On the front of a clamping plate, a 12 mm spindle nose turns in a bore, sealed by an O-ring of 11.5 × 1.5 mm. The ring's groove, 14.4 mm across, is open to the front, and this part has to close it and mark the place where the key goes in. All positions are from the spindle axis. The recess round it is 41.4 × 18.4 mm with full round ends and 1 mm deep, and nothing may stand out of the front face. The nose can shift sideways by 0.1 mm. Coolant and chips strike the front, but there is no load beyond the ring's light push. The ring must be replaceable from inside with the part left on. We need 1,000 a year.

There is almost no load, but the part must resist coolant and be easy to see. I take 0.8 mm aluminium 5052-H32, laser-cut, tumbled and anodised yellow. It is stock sheet, so no face needs machining. A 1 mm sheet fills the whole depth of the recess: on a 0.1 mm film of adhesive it stands 0.1 mm out of the front face, where nothing may. The 0.8 mm sheet leaves 0.2 mm of depth for the adhesive and the sheet's tolerance.

The outline is 41 × 18 mm with round ends. It leaves 0.2 mm all round for the laser's tolerance and for the adhesive that holds it.

The hole is the one size to weigh. At 12.6 mm it clears the nose by 0.3 mm a side, which just covers the nose's shift of 0.1 mm and the plate's own play of 0.2 mm in the recess. It still covers at least 0.7 mm of the groove's width all round, which keeps the O-ring in. With the spindle out, a worn ring can be picked out while the plate stays bonded.

CAD program (build123d, mm):

```python
"""Front plate."""

from build123d import *

PLATE_L, PLATE_H, PLATE_HOLE_D = 41, 18, 12.6
PLATE_T = 0.8  # in a recess 1 deep: the rest is for the adhesive and the sheet's tolerance

with BuildPart() as plate:
    with BuildSketch():
        SlotOverall(PLATE_L, PLATE_H)
        Circle(PLATE_HOLE_D / 2, mode=Mode.SUBTRACT)
    extrude(amount=PLATE_T)

result = plate.part
```
